We join a plain 14 mm motor shaft to a gearbox through a slit sleeve, and need the ring that squeezes it. Peak torque is 6.4 N m, top speed 4,000 rpm.

Datum: the sleeve's open end and the axis.
- The sleeve is 17.98 mm outside and 12 mm long, up to a shoulder. Its slits are 1.5 mm wide.
- On one slit, at 6 mm, it has a 2.4 mm hole for a pin that keeps the slack ring in place.
- The fitter's hex key comes in from the side at 6 mm, along a line 13.5 mm off the axis.
- Stay within 44 mm in diameter.

The ring must not shake the rotor. Dry, up to 110 °C. Quantity: 2,000 a year.

The key's line fixes the screw at 13.5 mm from the axis. An M5 there leaves 1.75 mm between its clearance hole and the 18 mm bore. Tightened to 9.5 N m, which takes a screw of class 12.9 because an 8.8 would yield, it pulls about 9.5 / (0.2 x 0.005) = 9.5 kN. Pressing the shaft from two sides at a friction of 0.1, that holds 2 x 9,500 x 0.1 x 0.007 = 13 N m, less what it takes to close ring and sleeve. I expect 9 N m to remain; a test must confirm it.

The ring is turned from C45, 38 mm outside and 12 mm long, with one slit of 1.5 mm. The screw has about 10 mm of thread, twice its diameter. Its head sits in a pocket, 5 mm from the slit's middle.

Opposite the slit a 2 mm hole takes the locating pin. Slit and pocket make one side light, so a flat 2.7 mm deep on the other side restores the balance.

CAD program (CadQuery, mm):

```python
"""Clamp collar."""

import cadquery as cq

LEAD = 0.5  # lead-in chamfer
CLEAR = {3: 3.4, 4: 4.5, 5: 5.5}  # clearance holes
SPRING_PIN_D = 2
CLAMP_OFFSET = 13.5
COLLAR_D, COLLAR_L, SLEEVE_D = 38, 12, 18
SLIT_W, CLAMP_SEAT, CLAMP_POCKET = 1.5, 5, 9
FLAT_DEPTH, FLAT_ANGLE = 2.7, 68  # a flat on the collar balances its slit and pocket


def ring(bore, outside, length, edge=0):
    """A plain ring from z = 0, with its edges broken if edge is given."""
    part = cq.Workplane("XY").circle(outside / 2).circle(bore / 2).extrude(length)
    return part.faces("|Z").edges().chamfer(edge) if edge else part


slit = cq.Workplane("XY", origin=(0, -COLLAR_D / 2, 0)).box(SLIT_W, COLLAR_D, 2 * COLLAR_L)
pocket = (
    cq.Workplane("YZ", origin=(-CLAMP_SEAT, -CLAMP_OFFSET - CLAMP_POCKET / 2, COLLAR_L / 2))
    .slot2D(2 * CLAMP_POCKET, CLAMP_POCKET)
    .extrude(-COLLAR_D / 2)
)
collar = ring(SLEEVE_D, COLLAR_D, COLLAR_L, LEAD).cut(slit).cut(pocket)

for d, start, end in ((CLEAR[5], -CLAMP_SEAT, 0), (5, 0, COLLAR_D / 2)):
    collar = collar.cut(
        cq.Workplane("YZ", origin=(start, -CLAMP_OFFSET, COLLAR_L / 2)).circle(d / 2).extrude(end - start)
    )

pin_hole = cq.Workplane("XZ", origin=(0, 0, COLLAR_L / 2)).circle(SPRING_PIN_D / 2).extrude(-COLLAR_D / 2)
flat = (
    cq.Workplane("XY")
    .box(2 * FLAT_DEPTH, COLLAR_D, 2 * COLLAR_L)
    .translate((COLLAR_D / 2, 0, 0))
    .rotate((0, 0, 0), (0, 0, 1), FLAT_ANGLE)
)

result = collar.cut(pin_hole).cut(flat)
```
